The wooden hood of a small robot drops over its deck and is held at the front by a single M4 screw. This part stands on the deck behind the hood's front, guides the hood into place and takes that screw. Take the deck's centre as datum. The front's inner face meets the deck 116.9 mm ahead, and leans back by 12° from the vertical. The screw is square to that face and crosses it 42.7 mm up the slope. The hood's sides are 156 mm apart inside. The deck has M4 threads 91.9 mm ahead, 36 mm to either side. A battery tray begins 79.5 mm ahead. People lift the 13 kg robot by its hood, so half its weight, 64 N, pulls up here. Make one a year.

The part is a bent angle of 2 mm aluminium: a 34 mm foot on the deck, and a 54 mm leg that leans with the hood. The bend goes 12° past square, so the leg lies flat behind the front and the screw pulls face on face.

Lifting puts 64 N on the leg, at most 25 mm ahead of the foot's bolts. Over a bend 155 mm wide that is at most 64 x 25 / 103 = 16 MPa.

The foot ends 3.4 mm short of the battery tray. Its width of 155 mm leaves 0.5 mm at each side, so the angle also keeps the hood from shifting sideways. Above 14 mm the leg tapers to 120 mm at its top, which leads the hood on as it is lowered.

A 5.4 mm hole takes a pressed-in M4 nut, because nobody can hold a loose one once the hood is on.

The part in FreeCAD (millimetres):

```python
"""Hood angle. Stands behind the front, and takes its screw.

The origin lies on the deck, in the middle of the line where the front's inner face meets it. The deck's centre is 116.9 mm toward +y.
"""

import math
import FreeCAD as App
import Part
from FreeCAD import Vector

PLY = 6  # thickness of the hood's plywood front
SHEET = 2  # aluminium, bent to an inside radius of one thickness
M4_CLEAR = 4.5
CLINCH_HOLE = 5.4
HOOD_W = 174
LEAN = 12
SIDE_T = 9
TAN, COS = math.tan(math.radians(LEAN)), math.cos(math.radians(LEAN))
HOOD_SCREW_UP = 44  # measured up the slope, on the front's outer face
ANGLE_W, ANGLE_SKIRT, ANGLE_TOP_W = HOOD_W - 2 * SIDE_T - 1, 14, 120
ANGLE_FOOT, ANGLE_LEG, ANGLE_BOLT, ANGLE_NUT_UP = 34, 54, (36, 25), HOOD_SCREW_UP - PLY * TAN
LEG = App.Placement(Vector(0, 0, 0), App.Rotation(Vector(1, 0, 0), 90 - LEAN))  # y up the hood's slope, z out of it


def turned(x, y, angle):
    """The point x, y turned about the origin."""
    c, s = math.cos(math.radians(angle)), math.sin(math.radians(angle))
    return x * c - y * s, x * s + y * c


def bent_section(foot, leg, thickness, radius):
    """The section of a bent sheet."""
    outer = radius + thickness
    centre = Vector(0, outer * (1 / COS + TAN), outer)

    def bend(r):
        """The arc of the bend, from the foot to the leg."""
        return Part.Arc(*[centre + Vector(0, *turned(-r, 0, a)) for a in (90, (90 - LEAN) / 2, -LEAN)]).toShape()

    foot_end = Part.makePolygon([
        Vector(0, centre.y, 0),
        Vector(0, foot, 0),
        Vector(0, foot, thickness),
        Vector(0, centre.y, thickness),
    ])
    leg_end = Part.makePolygon([
        centre + Vector(0, *turned(-radius, 0, -LEAN)),
        Vector(0, *turned(thickness, leg, -LEAN)),
        Vector(0, *turned(0, leg, -LEAN)),
        centre + Vector(0, *turned(-outer, 0, -LEAN)),
    ])
    return Part.Face(Part.Wire(foot_end.Edges + [bend(radius)] + leg_end.Edges + [bend(outer)]))


def leaning_angle(foot, leg, bolt):
    """A foot on the deck, and a leg that leans with the hood. It fills the hood's width, and its taper leads the hood on."""
    section = bent_section(foot, leg, SHEET, SHEET)
    section.translate(Vector(-ANGLE_W / 2, 0, 0))
    angle = section.extrude(Vector(ANGLE_W, 0, 0))
    cuts = []
    for side in (-1, 1):
        corners = [(ANGLE_W / 2, ANGLE_SKIRT), (ANGLE_W / 2, leg), (ANGLE_TOP_W / 2, leg), (ANGLE_W / 2, ANGLE_SKIRT)]
        taper = Part.Face(Part.makePolygon([Vector(side * x, y, 0) for x, y in corners]))
        cuts.append(taper.extrude(Vector(0, 0, -SHEET)).transformed(LEG.toMatrix()))
        cuts.append(Part.makeCylinder(M4_CLEAR / 2, SHEET, Vector(side * bolt[0], bolt[1], 0)))
    return angle.cut(cuts)


angle = leaning_angle(ANGLE_FOOT, ANGLE_LEG, ANGLE_BOLT)
nut_hole = Part.makeCylinder(CLINCH_HOLE / 2, SHEET, Vector(0, ANGLE_NUT_UP, -SHEET))

result = angle.cut(nut_hole.transformed(LEG.toMatrix()))
Part.show(result)
```
